Stationary core of a direct-drive roll motor in a camera head. 300 a year, dusty use.

Datum: mounting face and axis; z forward, angles anticlockwise from the top, seen from the front.
- Housing: 46 H8 bore, 2 deep; four M4 from behind on a 30 circle at 45°; 2 mm dowel at (-17.5, 9)
- Rear bearing 12x24x6 from z 0.5, must slide; wave washer ahead, 1.4 of room
- Front bearing 15x28x7 from z 20.5, fixed
- Stator: bore 32 with a 0.5 flat, z 12.5 to 22.5, bonded
- Rotor shell 60 across, rear edge at z 9, rebate 58.8x0.7; its stop lug, radii 25.4 to 27.9, ±15° wide, reaches z 4.3 and turns ±63° onto 5 mm rubber buffers
- Arc-shaped sensor board, radii 18.4 to 28.2, 133° to 197°, rear face at z 8, M2 at radius 21, 141° and 189°; four lead pads in line, 2.7 apart, centred at radius 20.4, 165°, wired from behind
- Phase leads leave rearward at (8.8, -18)
- Loads: bearings 850 N front, 720 N rear; stop 320 N

Everything here depends on running true, so both bearing seats and the stator's hub are turned in one chucking of 6061-T6. Milling adds the holes and the front recesses.

The front seat is a press fit. The rear one is 24.01 mm, so that its ring can slide under the washer. A 20 mm land between them backs the washer. The hub is 31.96 mm across, leaving 0.04 mm for bonding, and a flat clocks the stator. Its wall over the front bearing is about 2 mm, 1.5 at the flat. The M4 threads run 9.2 mm deep and pass 1 mm outside the rear seat.

The stop groove spans radii 22.7 to 28.3, with its floor 0.4 mm behind the lug. Each end widens into a 7.6 mm round seat that keys a buffer against the 320 N. The floor is thin, 1.7 mm falling to about 1 mm over the outer bevel. A 58.3 mm lip enters the rotor's rebate as a dust labyrinth.

The model, in FreeCAD:

```python
"""Motor base."""

import math

import FreeCAD as App
import Part
from FreeCAD import Vector

ROLL_RANGE, STOP_MARGIN = 60, 3  # driven each way from level; the buffers lie a little beyond
LEAD_IN = 0.4
PILOT_EDGE = 0.3
M2 = (2, 0.4, 1.6)
M4 = (4, 0.7, 3.3)
DRILL_ON = 2  # pitches of plain hole under a blind thread
PIN_IN = 3
PIN_SEAT_D = 2.05
MOTOR_SCREW_R = 15
SEAT_X, PILOT_D = 11, 46  # the mounting face, z = 0 in the solid; every size ending in _X is z + 11
MOTOR_D, MOTOR_BEVEL = 60, (3, 1.5)  # the bevel's radial and axial size
FLANGE_X = (13.2, 19.3)
LIP_D = 58.3
LIP_X = 20.4
FRONT_BEARING, FRONT_BEARING_X = (15, 28, 7, 19.2), 31.5  # 6902, pressed in
REAR_BEARING, REAR_BEARING_X = (12, 24, 6, 15.8), 11.5  # 6901; its outer ring slides
FRONT_SEAT_D, REAR_SEAT_D = FRONT_BEARING[1] - 0.01, REAR_BEARING[1] + 0.01  # the middles of 28 M7 and 24 H7
WAVE_ROOM = 1.4
WAVE_X, HUB_END_X = REAR_BEARING_X + REAR_BEARING[2], FRONT_BEARING_X + FRONT_BEARING[2]
HUB_D, HUB_FLAT, HUB_SHOULDER_D, HUB_LAND_D, HUB_RELIEF = 32, 0.5, 36, 20, (25.5, 1)  # the flat clocks the stator
BOND = 0.04  # play of a bonded seat
STATOR_X = 23.5
PILOT_PLAY = 0.04
STOP_HALF = 15
GROOVE_RADII, GROOVE_X = (22.7, 28.3), 14.9  # the stop lug's groove
BUFFER_ARC = 25
BUFFER_ROOT_D = 7.6
BUFFER_FACE = ROLL_RANGE + STOP_MARGIN + STOP_HALF  # degrees from the top
MOTOR_PIN_AT, PHASE_AT, PHASE_HOLE = (-17.5, 9), (8.8, -18), 4  # places as x, y; the hole's diameter
MOTOR_THREAD = 9.2
ENCODER_X = 19
ENCODER_RADII = (18.4, 28.2)
ENCODER_HALF = 32
ENCODER_TURN = -15
ENCODER_CORNER, ENCODER_PLAY = 2.3, 0.2
ENCODER_SCREW_R = 21
ENCODER_SCREW_ANGLE = 24
PAD_R, PAD_PITCH, PAD_SLOT_W = 20.4, 2.7, 3  # the lead leaves backward, by a slot in the motor base


def square(radius):
    """Four places on a circle, at 45 degrees to the axes."""
    a = radius * math.sqrt(0.5)
    return [(x, y) for x in (-a, a) for y in (-a, a)]


def bore(d, depth, at):
    """A flat-bottomed hole into the mounting face."""
    return Part.makeCylinder(d / 2, depth, Vector(*at))


def tapped(thread, depth, at):
    """A blind thread with the plain hole under it."""
    d, pitch, drill = thread
    return bore(d, depth, at).fuse(bore(drill, depth + DRILL_ON * pitch, at))


def turned(outside, inside=()):
    """A half section of (diameter, z) corners, revolved about z."""
    points = [Vector(d / 2, 0, z) for d, z in (*outside, *inside)]
    section = Part.Face(Part.makePolygon(points + points[:1]))
    return section.revolve(Vector(0, 0, 0), Vector(0, 0, 1), 360)


def polar(radius, angle):
    """A place so many degrees anticlockwise from the top."""
    return Vector(-radius * math.sin(math.radians(angle)), radius * math.cos(math.radians(angle)), 0)


def arc(radius, first, last):
    """An arc about the origin, between two angles from the top."""
    return Part.Arc(polar(radius, first), polar(radius, (first + last) / 2), polar(radius, last)).toShape()


def prism(edges, low, high):
    """A closed outline in XY, extruded from one height to another."""
    face = Part.Face(Part.Wire(edges))
    face.translate(Vector(0, 0, low))
    return face.extrude(Vector(0, 0, high - low))


def sector(radii, first, last):
    """The outline of a part of a ring, between two angles from the top."""
    inner, outer = radii
    return [
        arc(outer, first, last),
        Part.makeLine(polar(outer, last), polar(inner, last)),
        arc(inner, last, first),
        Part.makeLine(polar(inner, first), polar(outer, first)),
    ]


def motor_base_section():
    r, a = MOTOR_BEVEL
    hub, pilot, c, land = HUB_D - BOND, PILOT_D - PILOT_PLAY, LEAD_IN, (WAVE_X + WAVE_ROOM, FRONT_BEARING_X - HUB_RELIEF[1])
    outside = [(pilot - 2 * PILOT_EDGE, SEAT_X), (pilot, SEAT_X + PILOT_EDGE), (pilot, FLANGE_X[0]), (MOTOR_D - 2 * r, FLANGE_X[0]), (MOTOR_D, FLANGE_X[0] + a),
               (MOTOR_D, FLANGE_X[1]), (LIP_D, FLANGE_X[1]), (LIP_D, LIP_X), (HUB_SHOULDER_D, LIP_X), (HUB_SHOULDER_D, STATOR_X),
               (hub, STATOR_X), (hub, HUB_END_X - c), (hub - 2 * c, HUB_END_X)]
    inside = [(FRONT_SEAT_D + 2 * c, HUB_END_X), (FRONT_SEAT_D, HUB_END_X - c), (FRONT_SEAT_D, FRONT_BEARING_X), (HUB_RELIEF[0], FRONT_BEARING_X), (HUB_RELIEF[0], land[1]),
              (HUB_LAND_D, land[1]), (HUB_LAND_D, land[0]), (REAR_SEAT_D, land[0]), (REAR_SEAT_D, SEAT_X + c), (REAR_SEAT_D + 2 * c, SEAT_X)]
    return [[(d, x - SEAT_X) for d, x in side] for side in (outside, inside)]


BUFFER_ROOT = (GROOVE_RADII[1] - BUFFER_ROOT_D / 2, BUFFER_FACE + BUFFER_ARC)  # radius, angle from the top
ENCODER_SCREWS = [polar(ENCODER_SCREW_R, 180 + side * ENCODER_SCREW_ANGLE) for side in (-1, 1)]


def stop_groove():
    """The arc that the stop lug runs in, with a round seat for a buffer at each end."""
    radius, angle = BUFFER_ROOT
    inner, outer = GROOVE_RADII
    root = BUFFER_ROOT_D / 2
    # the round seat touches the outer arc at its end and crosses the inner arc a little before it
    back = math.degrees(math.acos((radius**2 + inner**2 - root**2) / (2 * radius * inner)))
    meet = angle - back
    edges = [
        arc(outer, -angle, angle),
        Part.Arc(polar(outer, angle), polar(radius - root, angle), polar(inner, meet)).toShape(),
        arc(inner, meet, -meet),
        Part.Arc(polar(inner, -meet), polar(radius - root, -angle), polar(outer, -angle)).toShape(),
    ]
    return prism(edges, GROOVE_X - SEAT_X, LIP_X - SEAT_X)


def encoder_seat(grow=0):
    inner, outer = ENCODER_RADII
    half = ENCODER_HALF + math.degrees(grow / inner)
    seat = prism(sector((inner - grow, outer + grow), 180 - half, 180 + half), ENCODER_X - SEAT_X, LIP_X - SEAT_X)
    corners = [e for e in seat.Edges if e.BoundBox.ZLength > (LIP_X - ENCODER_X) / 2]
    return seat.makeFillet(ENCODER_CORNER, corners)


def pad_slot():
    x, r = 3 * PAD_PITCH / 2, PAD_SLOT_W / 2
    low, high = -PAD_R - r, -PAD_R + r
    edges = [
        Part.makeLine(Vector(-x, low, 0), Vector(x, low, 0)),
        Part.Arc(Vector(x, low, 0), Vector(x + r, -PAD_R, 0), Vector(x, high, 0)).toShape(),
        Part.makeLine(Vector(x, high, 0), Vector(-x, high, 0)),
        Part.Arc(Vector(-x, high, 0), Vector(-x - r, -PAD_R, 0), Vector(-x, low, 0)).toShape(),
    ]
    return prism(edges, 0, ENCODER_X - SEAT_X)


base = turned(*motor_base_section())
flat = Part.makeBox(HUB_D, HUB_D, HUB_END_X - STATOR_X, Vector(-HUB_D / 2, (HUB_D - BOND) / 2 - HUB_FLAT, STATOR_X - SEAT_X))
cuts = [flat, stop_groove()]
# the encoder's seat, the slot for its lead and its two threads
encoder = [encoder_seat(ENCODER_PLAY), pad_slot()]
encoder += [bore(M2[0], ENCODER_X - SEAT_X, at) for at in ENCODER_SCREWS]
for shape in encoder:
    shape.rotate(Vector(0, 0, 0), Vector(0, 0, 1), ENCODER_TURN)
cuts += encoder
cuts += [tapped(M4, MOTOR_THREAD, at) for at in square(MOTOR_SCREW_R)]
cuts.append(bore(PIN_SEAT_D, PIN_IN, MOTOR_PIN_AT))
cuts.append(bore(PHASE_HOLE, LIP_X - SEAT_X, PHASE_AT))
for shape in cuts:
    base = base.cut(shape)

result = base.removeSplitter()
Part.show(result)
```
